Where the aluminium wire enters the feeder we need an inlet fitting. Datum: the outer face of the feeder's wall, z outward.

The wall is 3 mm aluminium sheet with a 21.2 mm hole. Inside, a thin M20 x 1.5 nut holds the fitting, and there is 16 mm of room for its thread. A plastic guide tube, 6 mm outside and 3 mm inside, leads on to the feed rolls; it is glued into your fitting and starts at z -6. Outside there is at least 50 mm of free space all round the axis.

The wire is 1.2 mm thick, soft, and comes off a drum beside the cart at up to 300 mm/s. It must not be scraped. While welding, the wire is live and the wall must not be. One person should be able to hold the fitting with a spanner while tightening the nut. 150 a year.

The live wire rules out metal against the wall, and the soft wire rules out anything hard at the mouth. Nylon, PA6, answers both. It is turned and threaded from bar, and the flats are milled afterwards.

A 21 mm collar, 1.8 mm long, centres the fitting in the 21.2 mm hole, so the thread doesn't rest on the sheet's edge. Behind it comes a 2.7 mm relief where the threading tool runs out. The M20 thread then goes on to z -16, past the nut.

The head is 32 mm high, turned to 58 mm and cut to four flats 44 mm apart. They give the spanner its hold, and the rounded corners are left from turning. The broad head spreads the nut's pull over the thin wall.

The bore is 2.8 mm from the mouth to z -6, and 6.1 mm from there to the thread's end. The guide tube is glued into these last 10 mm, against a flat shoulder, and the wire passes 38 mm of nylon before it gets there. The tube can only go in from the thread's end, so it is glued in on the bench. The fitting then goes through the wall tube first, once the feed rolls are in place.

The wire could be scraped in two places. Wire that comes in at a slant from the drum would drag over the edges of a chamfer, so the mouth is turned to a smooth 15 mm radius, which runs into the bore without an edge. That still leaves 5.6 mm of nylon between the mouth and the flats. Further in, with a 6.1 mm bore right through, the guide tube's square end would stand 1.5 mm into the bore and catch the wire. The 2.8 mm bore is a little narrower than the tube's 3 mm, so the wire meets no step on its way in.

The model, in OpenSCAD:

```openscad
// Wire inlet.

$fn = 180;

PLAY = 0.05;

PORT_THREAD = 20;
GUIDE_TUBE_D = 6;
GUIDE_TUBE_START = -6;
INLET = [58, 32];  // diameter, height
INLET_FLATS = 44;
THROAT = 2.8;  // the inlet's bore, just narrower than the guide tube's
MOUTH_RADIUS = 15;  // its rounded mouth

module port_section(d, high) {
    r = PORT_THREAD / 2;
    bore = GUIDE_TUBE_D / 2 + PLAY;
    steps = $fn / 4;

    // the soft wire comes in at a slant
    mouth = [for (i = [0 : steps])
        let (a = 90 + 90 * i / steps)
        [THROAT / 2 + MOUTH_RADIUS * (1 + cos(a)),
         high - MOUTH_RADIUS * (1 - sin(a))]];

    polygon(concat(
        [
            [bore, -16],
            [r - 1, -16], [r, -15],
            [r, -4.5],
            [r - 1.2, -4.5],
            [r - 1.2, -1.8],
            [r + 0.5, -1.8],
            [r + 0.5, 0],
            [d / 2, 0],
            [d / 2, high - 1.5], [d / 2 - 1.5, high]
        ],
        mouth,
        [
            [THROAT / 2, GUIDE_TUBE_START],
            [bore, GUIDE_TUBE_START]
        ]
    ));
}

module inlet() {
    d = INLET[0];
    high = INLET[1];
    intersection() {
        rotate_extrude() port_section(d, high);
        cube([INLET_FLATS, INLET_FLATS, 3 * high], center = true);
    }
}

inlet();
```
